Behind each side camera a steel strap runs 5 mm off the robot's painted plastic wall. Two M4 screws, 30 to either side of the camera's cable hole, pull strap and wall together. Fill that gap so that neither bends.

The datum is the centre of the cable hole, which is 20 across in both strap and wall. A rubber grommet in the strap has a bead 21.2 across that stands 2 mm out into the gap. The strap is 120 wide here and reaches 39 below the centre.

The piece is squeezed by the screws and carries little else. Its edge can be seen from the side, against a black strap. It should stay with the strap when the camera comes off. Indoors, 120 a year.

The gap is even, so a flat piece of the gap's own thickness does it: 5 mm ABS sheet, routed. A laser would melt the edge that shows, and ABS gives off poisonous fumes under it. Black sheet needs no paint beside the strap, and ABS will not scratch the wall. Two loose sleeves would also take the squeeze, but they would drop out at service. One plate can be taped to the strap.

It is a slot shape, 82 x 38, with its length along the line of the screws. That leaves about 8 mm of material beyond each screw hole, and the piece stays hidden behind the strap's width.

The centre hole is 26, so the grommet's bead sits inside it with over 2 mm all round and does not hold the faces apart. The screw holes are 5.5, which gives the M4 screws room to find the wall's holes.

The part in OpenSCAD (millimetres):

```openscad
// Strap spacer. Fills the gap between a camera strap's end and the rear shell

$fn = 96;

CLEAR = 5.5;  // clearance holes, M5
STRAP_GAP = 5;
POD_MOUNT_D = 78;
POD_CABLE_D = 20;
MOUNT_SCREWS = [[-30, 0], [30, 0]];


module circles(d, spots) {
    for (p = spots)
        translate(p) circle(d = d);
}

module slot(length, width) {
    hull()
        for (side = [-1, 1])
            translate([side * (length - width) / 2, 0]) circle(d = width);
}


module spacer() {
    linear_extrude(STRAP_GAP)
        difference() {
            slot(POD_MOUNT_D + 4, POD_CABLE_D + 18);
            circles(POD_CABLE_D + 6, [[0, 0]]);
            circles(CLEAR, MOUNT_SCREWS);
        }
}

spacer();
```
